The hub joins a centrifuge rotor to its motor at 12,700 rpm and carries the lid's lock. Heights are from the large end of the motor's cone; 500 a year.
- Shaft: cone 16 mm, 1 in 4 on diameter, 24 long; M8 thread above.
- Captive nut, 14.6 across, 18 long: seats at 30, rises 7.5 under an SB 15 snap ring. A key reaches it from above.
- Bowl: floor from 5 to 7.5, hole 22.03, sealed by a 27 x 1.5 O-ring, clamped from below by an M22 x 1 nut.
- Yoke: bore 34, from 32 to 46, fitted from below, tight at speed; three M3 x 8 cap screws at radius 20.5.
- Lid knob: bore 30.08. Three 3 mm pins reach in to radius 11.8, drop about 10 in a quarter turn clockwise and stop at 62. Its 2.5 mm seal lands on the hub at 72.5, inside a 23.3 bore, resists the last 0.5, and must keep the pins locked.
- Washed and autoclaved.

Yoke and bowl must run true to the cone, so the hub is turned from 17-4PH, with cone, yoke seat and spigot cut in one chucking.

The yoke seat is 34.04 mm, a 0.04 shrink fit. Everything below it is 33 or less, so the yoke slides up to the 50 mm flange. The flange's counterbores sink the M3 heads. On the shoulder above the 22 mm spigot, a gland 1.2 deep squeezes the floor seal by 20%.

The neck is 30 mm with a 23 mm crown for the knob's seal. Three grooves, 4 wide, are milled down to the crown's diameter, leaving 4 mm of wall round the 15 mm nut bore. They fall steeply first and gently where the seal resists. A 0.2 mm hump before each end pocket lets the seal's push hold the pins locked. The bore opens to 19 at the top, which guides the key.

The model, in CadQuery:

```python
"""Hub."""

from math import hypot, radians
import cadquery as cq

EDGE, BURR = 0.4, 0.2  # broken edges, and those of thin rims
YOKE_TOP, YOKE_T = 46, 14
YOKE_BORE = 34
SCREW_R = 20.5
SCREW_ANGLES = (30, 150, 270)
FLOOR_T = 2.5  # with stock for balancing
RING_T = 5
SPIGOT_D = 22
FLOOR_Z = RING_T + FLOOR_T
FLANGE_D, FLANGE_T, SCREW_HOLE, SCREW_SINK, SCREW_SINK_H = 50, 5, 3.4, 6.5, 3.2
FLANGE_Z = YOKE_TOP + FLANGE_T
NECK_D, CAM_Z, CROWN_D, HUB_TOP = 30, 70.5, 23, 72.5
HUB_BORE, HUB_MOUTH, MOUTH_H = 15, 19, 3.5
HUB_SEAT_D, FOOT_D, STEM_D = YOKE_BORE + 0.04, 33, 22  # the yoke is shrunk on, and stays tight at top speed
CONE_D, CONE_L, SHAFT_HOLE, NUT_Z = 16, 24, 10, 30  # for the motor's 1 in 4 cone
GLAND_R, GLAND_W, GLAND_DEPTH = 14, 2.4, 1.2  # for the floor seal
LOCK_ENTRY, LOCK_TURN, LOCK_STEP, LOCK_Z, LOCK_W = 330, 90, 10, 62, 4
LID_DIP = 0.2  # the hump before the end of each groove
LOCK_TRACK = (12.4, 9.8, 7.2, 4.7, 3, 2.1, 1.5, 0.9, 0.25, -LID_DIP, 0)  # a pin's rise at each step: flat where the seals resist
LOCK_PIN_D = 3
NUT_L = 18
NUT_FLOAT = 7.5  # of 8 engaged: the nut rides up as the hub goes on its cone, and its last half turn off jacks the hub free
CLIP_Z = NUT_Z + NUT_L + NUT_FLOAT
CLIP_GROOVE_D = 15.6
CLIP_GROOVE_W = 1.1
HUB_FOOT = [(SPIGOT_D / 2 - 0.7, 0), (SPIGOT_D / 2, 0.7), (SPIGOT_D / 2, FLOOR_Z), (FOOT_D / 2 - EDGE, FLOOR_Z), (FOOT_D / 2, FLOOR_Z + EDGE)]
HUB_STEM = [(FOOT_D / 2, 10), (STEM_D / 2, 17), (STEM_D / 2, 27), (FOOT_D / 2, YOKE_TOP - YOKE_T - 1)]
HUB_SEAT = [(HUB_SEAT_D / 2, YOKE_TOP - YOKE_T + 0.5), (HUB_SEAT_D / 2, YOKE_TOP)]
HUB_NECK = [(FLANGE_D / 2, YOKE_TOP), (FLANGE_D / 2, FLANGE_Z - EDGE), (FLANGE_D / 2 - EDGE, FLANGE_Z), (NECK_D / 2, FLANGE_Z),
            (NECK_D / 2, CAM_Z - 1), (NECK_D / 2 - 1, CAM_Z), (CROWN_D / 2, CAM_Z), (CROWN_D / 2, HUB_TOP - BURR), (CROWN_D / 2 - BURR, HUB_TOP)]
HUB_WELL = [(HUB_MOUTH / 2, HUB_TOP), (HUB_BORE / 2, HUB_TOP - MOUTH_H), (HUB_BORE / 2, NUT_Z)]
HUB_CONE = [(SHAFT_HOLE / 2, NUT_Z), (SHAFT_HOLE / 2, CONE_L), (CONE_D / 2, 0)]


def turned(outline):
    """A body of revolution about z."""
    return cq.Workplane("XZ").polyline(outline).close().revolve(360, (0, 0, 0), (0, 1, 0))


def band(inner_d, outer_d, z, height):
    """A plain ring, from z upward."""
    return cq.Workplane("XY", origin=(0, 0, z)).circle(outer_d / 2).circle(inner_d / 2).extrude(height)


def about_z(body, angle):
    """The body, turned about z."""
    return body.rotate((0, 0, 0), (0, 0, 1), angle)


def lock_groove():
    """One spiral groove: it falls clockwise from the hub's shoulder, under a hump, to a round end; the pin runs along its roof."""
    r, deep, play = (CROWN_D + NECK_D) / 4, NECK_D - CROWN_D, (LOCK_W - LOCK_PIN_D) / 2
    sections = []
    for step, (rise, after) in enumerate(zip(LOCK_TRACK, (*LOCK_TRACK[1:], 0)), -1):
        slant = hypot(1, (rise - after) / (r * radians(LOCK_STEP)))
        section = cq.Workplane("XZ").center(r, LOCK_Z + rise - play * slant).rect(deep, LOCK_W * slant)
        sections.append(about_z(section, -step * LOCK_STEP).val())
    track = cq.Workplane(obj=cq.Solid.makeLoft(sections))
    end = (  # half round, so that the ramp off the hump stays
        cq.Workplane("YZ", origin=(r - deep / 2, 0, LOCK_Z - play))
        .moveTo(0, LOCK_W / 2)
        .threePointArc((-LOCK_W / 2, 0), (0, -LOCK_W / 2))
        .close()
        .extrude(deep)
    )
    blunt = cq.Workplane("XY", origin=(r, 0, CAM_Z)).box(deep, LOCK_W, LOCK_W)  # blunts the tip of the land above it
    crown = cq.Workplane("XY").circle(CROWN_D / 2).extrude(2 * HUB_TOP)
    return track.union(about_z(end, -LOCK_TURN)).union(about_z(blunt, -LOCK_STEP)).cut(about_z(crown, 180))


groove = lock_groove().solids()
grooves = cq.Workplane("XY").newObject([about_z(groove, (LOCK_ENTRY + 120 * k) % 360).val() for k in range(3)])

hub = (
    about_z(turned([*HUB_FOOT, *HUB_STEM, *HUB_SEAT, *HUB_NECK, *HUB_WELL, *HUB_CONE]), LOCK_ENTRY + 1.5 * LOCK_STEP)
    .cut(band(HUB_BORE - 1, CLIP_GROOVE_D, CLIP_Z, CLIP_GROOVE_W))
    .cut(band(2 * GLAND_R - GLAND_W, 2 * GLAND_R + GLAND_W, FLOOR_Z, GLAND_DEPTH))
    .cut(grooves)
    .copyWorkplane(cq.Workplane("XY", origin=(0, 0, FLANGE_Z)))
    .polarArray(SCREW_R, SCREW_ANGLES[0], 360, len(SCREW_ANGLES))
    .cboreHole(SCREW_HOLE, SCREW_SINK, SCREW_SINK_H, FLANGE_T)
)

result = hub
```
